A bottle carrier on a cleaning machine is lifted by this hand grip, often with wet gloves.

- It sits between two posts whose inner faces are 80 mm apart at the pin's height. They lean, and 10 mm lower they are 79.2 mm apart.
- A fixed steel pin, 6 mm in diameter, runs from post to post through its middle and takes the load. It is a grooved pin, about 6.3 mm over the ridges that hold it in the posts, and is pushed in through the grip.
- The pin's centre is 11 mm below the tops of the posts, and the grip should not stand above them.
- The loaded carrier weighs about 6 kg, and the grip should turn with the hand as the carrier swings.
- Detergent gets on it daily.

Make 1,500 a year.

The pin carries the 60 N, so the grip only has to spread it over the fingers and turn freely. Acetal does this without grease, takes up little water and cuts cleanly, and turning from rod needs no mould for so simple a shape.

The diameter is 20 mm, which leaves the grip 1 mm below the tops of the posts. The 78.8 mm length leaves 0.6 mm at each end at the pin's height, and 0.2 mm at the grip's underside, where the posts stand closer.

The bore is 6.5 mm, which clears the pin's ridges by 0.2 mm. A bore of 6.2 mm would clear the plain 6 mm pin but be 0.1 mm too small for its ridges, which would scrape the bore or jam the grip.

Eleven grooves, 2 mm wide and 1 mm deep at a pitch of 6 mm, give wet gloves a hold. Under each groove 5.75 mm of wall remains.

The part in build123d (millimetres):

```python
"""Caddy grip."""

import math
from build123d import *

POST_SPAN = (40, 74)
GRIP_D = 20
GRIP_L = 2 * POST_SPAN[0] - 1.2
GRIP_BORE = 6.5  # clears the grooved pin's ridges, about 6.3
GRIP_GROOVES = (11, 6, 2, 1)


def cos(a):
    return math.cos(math.radians(a))


def tan(a):
    return math.tan(math.radians(a))


def outline(points, grow=0.0):
    """A face from corners (u, v) or (u, v, radius), grown all round."""
    spots = [Vector(*p[:2]) for p in points]
    way = math.copysign(1, sum(a.cross(b).Z for a, b in zip(spots, spots[1:] + spots[:1])))
    corners = []
    for k, p in enumerate(spots):
        a, b = (p - spots[k - 1]).normalized(), (spots[(k + 1) % len(spots)] - p).normalized()
        p += Vector(a.Y + b.Y, -a.X - b.X) * (way * grow / (1 + a.dot(b)))
        r = points[k][2] + grow * math.copysign(1, way * a.cross(b).Z) if len(points[k]) > 2 and points[k][2] else 0
        half = a.get_angle(b) / 2
        corners.append((p - a * r * tan(half), p + (b - a).normalized() * r * (1 / cos(half) - 1), p + b * r * tan(half)) if r > 0.01 else (p,))
    edges = []
    for c, d in zip(corners, corners[1:] + corners[:1]):
        edges += [Edge.make_three_point_arc(*c)] * (len(c) > 1) if len(c) > 1 else []
        edges += [Edge.make_line(c[-1], d[0])] if (c[-1] - d[0]).length > 1e-4 else []
    return Face(Wire(edges))


def turned(points, mode=Mode.ADD, at=Location()):
    """Revolves corners (r, z) about the z axis of at."""
    return revolve(outline(points).moved(at * Plane.XZ.location), Axis.Z.located(at), mode=mode)


r, half, bore, (count, pitch, width, deep) = GRIP_D / 2, GRIP_L / 2, GRIP_BORE / 2, GRIP_GROOVES
grooves = [(r - cut, pitch * (k - (count - 1) / 2) + side * width / 2) for k in range(count) for cut, side in ((0, -1), (deep, -1), (deep, 1), (0, 1))]
with BuildPart() as grip:
    turned([(bore, -half), (r, -half), *grooves, (r, half), (bore, half)])

result = grip.part
```
